This is the bottom side member of a control cabinet's frame, one left and one right, 600 a year. It ties the frame to a steel deck and holds the lower edge of the side sheet. Each carries about 40 kg.

Measure y from the cabinet's front face and z from the deck.

- Deck: M6 threads under the rail's centreline at y = 100 and 665.
- Posts: 30 mm square, standing on the rail at z = 30, centred at y = 17 and 748.
- Side sheet: lies on the outer face, with M5 screws at y = 45, 265, 500 and 720, z = 15. They are driven from outside and nobody can reach behind.
- The side sheet turns round the front corner, and its inner bend fills the corner up to y = 4.
- Rear sheet: inner face at y = 763.
- Cross members: 30 mm square, welded to the rail's inner face at the rail's own height, centred at y = 17 and 425.

One part number for both sides, please.

The posts ask for a 30 mm high member, so I use 30 x 30 x 3 square tube in S235. It is sawn square to 759 mm, from y = 4, just clear of the sheet's bend, to the rear sheet at 763.

The side screws need threads that work from one side, so the tube takes M5 rivet nuts. Their 7 mm holes are countersunk to 9 mm and the heads lie flush under the sheet. I drill them in both side walls, and the same rail then serves left and right; nuts go only in the wall that faces out.

For the deck screws, a 12 mm hole in the upper wall lets the 10 mm head of an M6 through. The head bears on the lower wall, which has a 6.6 mm hole. Tightening therefore clamps 3 mm of steel and doesn't squeeze the tube. A jig sets all holes, and the rail is coated with the welded frame.

The model, in build123d:

```python
"""Low rail. x runs to the rear from the cabinet's front face (the brief's y); z = 0 is the tube's middle, 15 mm above the deck."""

import math
from build123d import *

CLEAR = {2: 2.4, 3: 3.4, 4: 4.5, 5: 5.5, 6: 6.6, 8: 9, 10: 11, 12: 13.5, 16: 17.5}
RIVET_NUT = {5: (7, 9, 12, 5.5), 6: (9, 11, 14, 6.5), 10: (13, 15, 20, 10)}  # with countersunk head: hole, head, length, and the thread at its far end
SHEET = 2
DECK_Z = 220
CAB_W = 580
CAB_D = 765
CAB_Z = 1025
TUBE, TUBE_WALL, TUBE_R, KEY_HOLE = 30, 3, 4, 12
FRAME_X, FRAME_TOP = CAB_W / 2 - SHEET - TUBE / 2, CAB_Z - SHEET
CROSS_L = 2 * FRAME_X - TUBE
CONSOLE_Y = -32
CONSOLE_Z = 823
SLOPE = 45
ROOT2 = math.sqrt(2)
EAVES = CONSOLE_Z - CONSOLE_Y - (SHEET + TUBE) * ROOT2  # the sloped rails' underside meets y = 0 at this height
SLOPE_RAIL, CONSOLE_SCREWS = (6, 330), (65, 290)
LOW_SCREWS, FRONT_POST_SCREWS, REAR_POST_SCREWS, TOP_RAIL_SCREWS = (45, 265, 500, 720), (265, 533, 795), (349, 630, 980), (330, 564)
REAR_SCREWS = (300, 600, 940)
CROSS_SCREWS, HOLD_DOWN_YS, TOP_SCREWS = (-240, 0, 240), (100, 665), (470, 700)


def outline(points, plane=Plane.XY):
    """A face through points; a point in a list of its own is the middle of an arc."""
    with BuildSketch(plane) as sketch:
        with BuildLine():
            ring = [*points, points[0]]
            for k, point in enumerate(ring[:-1]):
                if isinstance(point, list):
                    ThreePointArc(ring[k - 1], point[0], ring[k + 1])
                elif not isinstance(ring[k + 1], list):
                    Line(point, ring[k + 1])
        make_face()
    return sketch.sketch


def half_section(points):
    return outline(points, Plane.XZ)


class Bore(BasePartObject):
    """A plain hole from z = 0 into -z."""

    def __init__(self, d, depth):
        super().__init__(Solid.make_cylinder(d / 2, depth, Plane.XY.offset(-depth)), mode=Mode.SUBTRACT)


class NutHole(BasePartObject):
    """The countersunk hole of a rivet nut, from z = 0 through a wall."""

    def __init__(self, m, wall):
        hole, head = RIVET_NUT[m][0] / 2, RIVET_NUT[m][1] / 2
        section = half_section([(0, 0), (0, -wall), (hole, -wall), (hole, hole - head), (head, 0)])
        super().__init__(Solid.revolve(section.face(), 360, Axis.Z), mode=Mode.SUBTRACT)


def box_section(w, h, wall, r, plane):
    with BuildSketch(plane) as section:
        RectangleRounded(w, h, r)
        RectangleRounded(w - 2 * wall, h - 2 * wall, r - wall, mode=Mode.SUBTRACT)
    return section.sketch


FRAME_Y0 = SHEET + TUBE / 2
FRAME_TUBES = {
    "Low rail": (2 * SHEET, CAB_D - SHEET, (0, 0), LOW_SCREWS, (), HOLD_DOWN_YS),
    "Top rail": (FRAME_TOP - TUBE / 2 - EAVES, CAB_D - SHEET, (SLOPE, 0), TOP_RAIL_SCREWS, TOP_SCREWS, ()),
    "Front post": (DECK_Z + TUBE, EAVES + FRAME_Y0, (0, SLOPE), FRONT_POST_SCREWS, (), ()),
    "Rear post": (DECK_Z + TUBE, FRAME_TOP - TUBE, (0, 0), REAR_POST_SCREWS, REAR_SCREWS, ()),
    "Slope rail": (*SLOPE_RAIL, (0, 0), (), CONSOLE_SCREWS, ()),
    "Cross rail": (-CROSS_L / 2, CROSS_L / 2, (0, 0), (), CROSS_SCREWS, ())}
SIDE_SEATS = {side: Pos(0, side * TUBE / 2, 0) * Rot(-90 * side, 0, 0) for side in (-1, 1)}


def frame_nut_seats(name, side):
    """In the top, and in the y wall on that side."""
    across, on_top = FRAME_TUBES[name][3:5]
    return [Pos(x, 0, TUBE / 2) for x in on_top] + [Pos(x, 0, 0) * SIDE_SEATS[side] for x in across]


name = "Low rail"

start, end, mitres, across, _, through = FRAME_TUBES[name]
with BuildPart() as tube:
    extrude(box_section(TUBE, TUBE, TUBE_WALL, TUBE_R, Plane.YZ.offset(start - TUBE)), end - start + 2 * TUBE)
    for x, mitre, way in zip((start, end), mitres, (1, -1)):
        split(bisect_by=Plane((x, 0, 0), z_dir=(way, 0, -way * math.tan(math.radians(mitre)))))
    with Locations(*frame_nut_seats(name, -1), *[Pos(x, 0, 0) * SIDE_SEATS[1] for x in across]):
        NutHole(5, TUBE_WALL)
    for x in through:  # the screw's head passes the upper wall, and bears on the lower
        with Locations((x, 0, TUBE / 2)):
            Bore(CLEAR[6], TUBE)
            Bore(KEY_HOLE, TUBE_WALL)

result = tube.part
```
